The instrument tower on our survey rover needs a top that carries the radio gear. It's outdoors in rain and spray, nearly 1.9 m up on a floating machine, so keep it light.

Datum is the centre of the tower, x across. Two slotted beams, 30 mm wide and 1,030 mm long, run along x at y = ±245 and take M6 nuts anywhere in their slots. Level cross ties lie at x = -500, 0, 340 and 500.

On top go:
- a radio box at (0, -170), four M5 at ±103 by ±40 from its centre;
- three antennas on M16 studs at (-345, -205), (-230, -205) and (445, 190).

Underneath hangs a dome camera at (-85, -30), with three M5 on a 70 mm circle and a cable plug in its centre. The whole lot weighs 2.4 kg.

With only 2.4 kg to carry, this can be a flat sheet. I cut it by laser from 2 mm 5052 and anodise it. At 1,030 by 516 mm it weighs just under 3 kg, which matters at that height.

It covers both beams and stops 2 mm inside their outer edges. Six 6.6 mm holes over the slots, three to a beam, take M6 screws. The radio box, the heaviest item, straddles the tie at x = 0, which supports the sheet below it, so no folds or ribs are needed.

The antenna studs get 16.5 mm holes, and all three leave room for a nut beside the beams. The camera has three 5.5 mm holes and a 24 mm one in the middle, wide enough to pass its plug. The corners are rounded to 6 mm.

The part in FreeCAD (millimetres):

```python
"""Roof plate."""

import math
import FreeCAD as App
import Part
from FreeCAD import Vector

SKIN = 2
PROFILE = 30
POST = 40
POST_Y = 240
TOP_W = 1030
TOP_Y = POST_Y + (POST - PROFILE) / 2
ROOF_SCREWS = [(x, s * TOP_Y) for x in (-440, 150, 440) for s in (1, -1)]
RADIO, RADIO_AT, CAMERA_AT = (190, 120, 115), (0, -170), (-85, -30)
PUCK_AT = (-345, -205)
ROD_AT = (-230, -205)
MAST_AT = (445, 190)
BOTH = (1, -1)


def polar(r, angle):
    return r * math.cos(math.radians(angle)), r * math.sin(math.radians(angle))


def circle_of(pcd, count, start=0):
    return [polar(pcd / 2, start + 360 * k / count) for k in range(count)]


def slab(u0, u1, v0, v1, height, r):
    box = Part.makeBox(u1 - u0, v1 - v0, height, Vector(u0, v0, 0))
    corners = [e for e in box.Edges if e.BoundBox.ZLength > height / 2]
    return box.makeFillet(r, corners)


def drill(shape, d, depth, spots):
    """Holes up from spots; a thread is a hole of its major diameter."""
    return shape.cut([Part.makeCylinder(d / 2, depth, Vector(x, y, 0)) for x, y in spots])


def ear_holes(size):
    return [(a * (size[0] / 2 + 8), b * (size[1] / 2 - 20)) for a in BOTH for b in BOTH]


def moved(origin, spots):
    return [(origin[0] + x, origin[1] + y) for x, y in spots]


CAMERA_SCREWS = circle_of(70, 3, 90)

plate = slab(-TOP_W / 2, TOP_W / 2, -TOP_Y - 13, TOP_Y + 13, SKIN, 6)
plate = drill(plate, 6.6, SKIN, ROOF_SCREWS)
plate = drill(plate, 5.5, SKIN, moved(RADIO_AT, ear_holes(RADIO)) + moved(CAMERA_AT, CAMERA_SCREWS))
plate = drill(plate, 16.5, SKIN, [PUCK_AT, ROD_AT, MAST_AT])
plate = drill(plate, 24, SKIN, [CAMERA_AT])

result = plate
Part.show(result)
```
